Exhaust gas at 0.07 bar has to pass from a diesel's manifold to a flexible bellows, through a pipe that gets an estimated 450 °C hot and rides with the engine on its rubber mounts; 400 a year. From the centre of the sealing face under the pipe's flange, which a 1.5 mm gasket parts from the manifold, the gas leaves straight up through this flange, 9.5 mm thick and bored 51.2 mm, and the bellows' sleeve, bored 50.9 mm and 30 mm deep, has its mouth 290 mm toward the radiator, 205 mm to the rear and 190 mm up, with its axis along the set. The bellows takes up engine movement and heat growth, and a door's foam lining stands 273 mm to the rear of the datum, so the pipe will be wrapped 8 mm thick.

The pipe must turn from vertical to lengthwise and shift 205 mm sideways. One slanting level run between the two ends does this with only two bends, so the pipe is a single tube without joints between flange and bellows.

It is 50.8 x 2 mm S235 tube, bent over a mandrel and given heat-resistant paint. Plain steel serves because the bellows keeps outside forces away and the gas pressure is slight.

Both bends have a centreline radius of 100 mm. On their outside the wall thins to about 2 x 100 / 125 = 1.6 mm.

The lower end stops 2 mm above the sealing face, so neither tube nor weld presses on the gasket. The other end fills the 30 mm sleeve. Lengthwise the hot pipe grows by 320 x 0.000014 x 430 = 1.9 mm, which the bellows absorbs.

The model, in CadQuery:

```python
"""Exhaust pipe."""

import cadquery as cq

EXHAUST_D, EXHAUST_WALL, EXHAUST_BEND, EXHAUST_Y, EXHAUST_Z = 50.8, 2, 100, 385, 1050
EXHAUST_BORE = EXHAUST_D - 2 * EXHAUST_WALL
MANIFOLD = (-60, 180, 860)
BELLOWS_X = -350
SLEEVE = 30
EXHAUST_RUN = [(*MANIFOLD[:2], MANIFOLD[2] + 2), (*MANIFOLD[:2], EXHAUST_Z), (-290, EXHAUST_Y, EXHAUST_Z), (BELLOWS_X - SLEEVE, EXHAUST_Y, EXHAUST_Z)]


def pipe(points, outside, bore, bend, origin=(0, 0, 0)):
    points = [cq.Vector(*p) - cq.Vector(*origin) for p in points]
    path = cq.Wire.makePolygon(points).fillet(bend)
    start = cq.Plane(origin=points[0], normal=points[1] - points[0])
    return cq.Workplane(start).circle(outside / 2).circle(bore / 2).sweep(path)


result = pipe(EXHAUST_RUN, EXHAUST_D, EXHAUST_BORE, EXHAUST_BEND, MANIFOLD)
```
